The wrist block joins a wafer fork to the robot's wrist shaft. Datum: wrist axis, block underside; +x toward the fork (mm).

- Shaft flange: 42 diameter, rises 4 into the block; four M3 threads on a 32 circle, the first at 45 degrees; dowel hole, 3, at x = -16. Bore 18, for tube and lead.
- Fork root: 92 wide, 7 thick, from x = 35, flush below. M4 threads at x = 64, 84, y = ±33; 3 mm dowels at (74, ±20); vacuum port at (43, 0) for an M5 fitting; fibres rise at (43, ±25).
- Tube coils at radius 26 above the shaft, from z = 26 down to 17.5.
- From the link below: a rim, 59 to 64 diameter, and a stop tooth at radius 25 rise 2. A 3 mm stop pin is needed at (-25, 0).
- Gauge pin: 3, radius 42, 70 degrees.
- M3 screws: cap (24, ±45); sensor (42, 45.5), (42, -31.5); front plate at x = 93, y = ±50, z = 15.
- Torque 4.5 N m; 300 yearly.

Nearly everything in the hand meets here, so one stiff piece keeps it all in line. It is milled from 6061, from both faces: 110 mm wide, 23 mm high, with a nose of 35 mm radius at the back.

From above, a round room 64 mm across and 9 mm deep takes the lower part of the tube's coils; they begin 3 mm above the block, under the cap. A bay runs forward from it to the vacuum fitting and the fibres. The floor is 14 mm high; 10 mm stay over the shaft's flange, and 7 mm over the fork, enough for the M5 thread.

From below, a 7 mm recess takes the fork's root. Ahead of the bay 16 mm of solid metal clamps it. Two grooves, 3 mm deep, clear the link's rim and the stop's tooth by about 1 mm in height; the first also makes a labyrinth against dust.

One dowel at 16 mm radius fixes the shaft's angle. If it took all the torque, it would carry 4.5 / 0.016 = 280 N, or 40 MPa in shear. The fibres pass through 4 mm holes, loose, so the fork can be changed.

CAD program (FreeCAD, mm):

```python
"""Wrist block."""

import math

import FreeCAD as App
import Part
from FreeCAD import Vector

PITCH = {3: 0.5, 4: 0.7, 5: 0.8, 6: 1.0, 8: 1.25, 16: 1.0}  # the M16 is fine
CLEAR = {3: 3.4, 4: 4.5, 5: 5.5, 6: 6.6, 8: 9, 10: 11}
COUNTERBORE = {3: 6.5, 4: 8, 5: 10, 6: 11}
LEAD_IN = 0.4
SMALL_DOWEL = 3
PIN_UNDER = 0.02
TAPER = 30
ARM2_TIP = 35
WRIST_STOP_RADIUS, WRIST_STOP_PIN = 25, 3
STOP_PLAY = 1
ZERO_PIN = 3
WRIST_ZERO = (42, 70)
WRIST_BORE = 18
WRIST_CLAMP_D = 64
WRIST_RIM = 59
HAND_HALF = 55
HAND_FRONT = 93
HAND_H = 23
HAND_FLOOR, HAND_FLANGE, HAND_FLANGE_Z, HAND_PCD, HAND_GROOVE = 14, 42, (-2, 4), 32, 3
HAND_ROOM, HAND_BAY = 64, (49, -28, 30)  # a round room for the service coils; end and sides of the bay for fitting and fibres
HAND_CAP_SCREWS = [(24, 45), (24, -45)]
FACE_SCREWS = [(50, 15), (-50, 15)]
SENSOR_Y = 7
SENSOR_SCREWS = [(42, SENSOR_Y + s * 38.5) for s in (1, -1)]
FORK_BACK = 35
ROOT_HALF = 46
ROOT_T = 7
FORK_WIDE = 305
FORK_SCREWS = [(x, s * 33) for x in (64, 84) for s in (1, -1)]
FORK_DOWELS = [(74, 20), (74, -20)]
PORT_X = 43
FIBRE_WAY = [(43, 25), (170, 25), (FORK_WIDE, 78), (378, 78)]
FIBRE_HOLE = 4
UP = Vector(0, 0, 1)
DOWN = Vector(0, 0, -1)
EAST = Vector(1, 0, 0)
CENTRE = [(0, 0)]


def facing(way, points):
    """Places on a face that looks that way."""
    return [(Vector(*p), way) for p in points]


def top(points, z):
    return facing(UP, [(x, y, z) for x, y in points])


def under(points, z):
    return facing(DOWN, [(x, y, z) for x, y in points])


def circle_of(diameter, count, first=0, at=(0, 0)):
    angles = [math.radians(first + 360 * k / count) for k in range(count)]
    return [(at[0] + diameter / 2 * math.cos(a), at[1] + diameter / 2 * math.sin(a)) for a in angles]


def each_side(points):
    """The points and their mirror images across the x axis."""
    return [(x, s * y) for s in (1, -1) for x, y in points]


def hole(places, d, depth):
    return [Part.makeCylinder(d / 2, depth, p, way * -1) for p, way in places]


def tapped(places, m, depth):
    """A blind thread, with its tap drill three pitches deeper."""
    return hole(places, m, depth) + hole(places, m - PITCH[m], depth + 3 * PITCH[m])


def seat(places, d, depth):
    """A reamed or bored hole with its lead-in."""
    lead_ins = [Part.makeCone(d / 2 + LEAD_IN, d / 2, LEAD_IN, p, way * -1) for p, way in places]
    return hole(places, d, depth) + lead_ins


def blind_seat(places, d, depth):
    return seat(places, d, depth) + hole(places, round(d - 0.2, 1), depth + 1)


def counterbored(places, m, sink, depth):
    return hole(places, CLEAR[m], depth) + hole(places, COUNTERBORE[m], sink)


def prism(face, z0, z1):
    return face.translated(Vector(0, 0, z0)).extrude(Vector(0, 0, z1 - z0))


def figure(*corners):
    """A polygon. Each corner is (x, y), with its radius as a third size."""
    points = [Vector(x, y, 0) for x, y, radius in corners]
    arcs = []
    for i, (x, y, radius) in enumerate(corners):
        p = points[i]
        back = (points[i - 1] - p).normalize()
        ahead = (points[(i + 1) % len(points)] - p).normalize()
        half = back.getAngle(ahead) / 2
        inward = (back + ahead).normalize()
        reach = radius / math.tan(half)
        middle = p + inward * (radius / math.sin(half) - radius)
        arcs.append((p + back * reach, middle, p + ahead * reach))
    edges = []
    for i, (start, middle, end) in enumerate(arcs):
        edges.append(Part.Arc(start, middle, end).toShape())
        edges.append(Part.LineSegment(end, arcs[(i + 1) % len(arcs)][0]).toShape())
    return Part.Face(Part.Wire(edges))


def panel(x0, x1, y0, y1, radius):
    return figure((x0, y0, radius), (x1, y0, radius), (x1, y1, radius), (x0, y1, radius))


def disc(d):
    return Part.Face(Part.Wire(Part.Circle(Vector(0, 0, 0), UP, d / 2).toShape()))


def annulus(inside, outside):
    return disc(outside).cut(disc(inside)).Faces[0]


def hand_outline(front):
    half, nose = HAND_HALF, ARM2_TIP
    sin, cos = math.sin(math.radians(TAPER)), math.cos(math.radians(TAPER))
    corner = (half * cos - nose) / sin
    return figure((-nose / sin, 0, nose), (corner, -half, 20), (front, -half, 1), (front, half, 1), (corner, half, 20))


HAND_SCREWS, HAND_DOWEL, HAND_STOP_PIN = circle_of(HAND_PCD, 4, 45), [(-HAND_PCD / 2, 0)], [(-WRIST_STOP_RADIUS, 0)]
WRIST_ZERO_AT = circle_of(2 * WRIST_ZERO[0], 1, WRIST_ZERO[1])  # a boss of the cap shuts it

track = WRIST_STOP_PIN + STOP_PLAY
part = prism(hand_outline(HAND_FRONT), 0, HAND_H)
room = prism(disc(HAND_ROOM), HAND_FLOOR, HAND_H)
bay = prism(panel(0, *HAND_BAY, 5.5), HAND_FLOOR, HAND_H)

cuts = [
    room.fuse(bay).removeSplitter(),
    prism(panel(FORK_BACK - 0.5, 2 * HAND_FRONT, -ROOT_HALF - 0.2, ROOT_HALF + 0.2, 5.5), 0, ROOT_T),
    prism(annulus(WRIST_RIM - 1.2, WRIST_CLAMP_D + 1.2), 0, HAND_GROOVE),
    prism(annulus(2 * WRIST_STOP_RADIUS - track, 2 * WRIST_STOP_RADIUS + track), 0, HAND_GROOVE),  # the stop's tooth stands in it
]
cuts += seat(top(HAND_STOP_PIN, HAND_FLOOR), WRIST_STOP_PIN - PIN_UNDER, HAND_FLOOR)
cuts += seat(top(WRIST_ZERO_AT, HAND_H), ZERO_PIN, HAND_H)
cuts += hole(top(each_side(FIBRE_WAY[:1]), HAND_FLOOR), FIBRE_HOLE, HAND_FLOOR)
cuts += seat(under(CENTRE, 0), HAND_FLANGE, HAND_FLANGE_Z[1])
cuts += hole(under(CENTRE, 0), WRIST_BORE, HAND_FLOOR)
cuts += hole(under(HAND_SCREWS, 0), CLEAR[3], HAND_FLOOR)
cuts += blind_seat(under(HAND_DOWEL, HAND_FLANGE_Z[1]) + under(FORK_DOWELS, ROOT_T), SMALL_DOWEL, 5)
cuts += hole(top([(PORT_X, 0)], HAND_FLOOR), 5, HAND_FLOOR)  # M5 through, for the vacuum fitting
cuts += counterbored(top(FORK_SCREWS, HAND_H), 4, 2, HAND_H)
cuts += tapped(top(HAND_CAP_SCREWS + SENSOR_SCREWS, HAND_H), 3, 6.5)
cuts += tapped(facing(EAST, [(HAND_FRONT, y, z) for y, z in FACE_SCREWS]), 3, 7)

for tool in cuts:
    part = part.cut(tool)

result = part.removeSplitter()
Part.show(result)
```
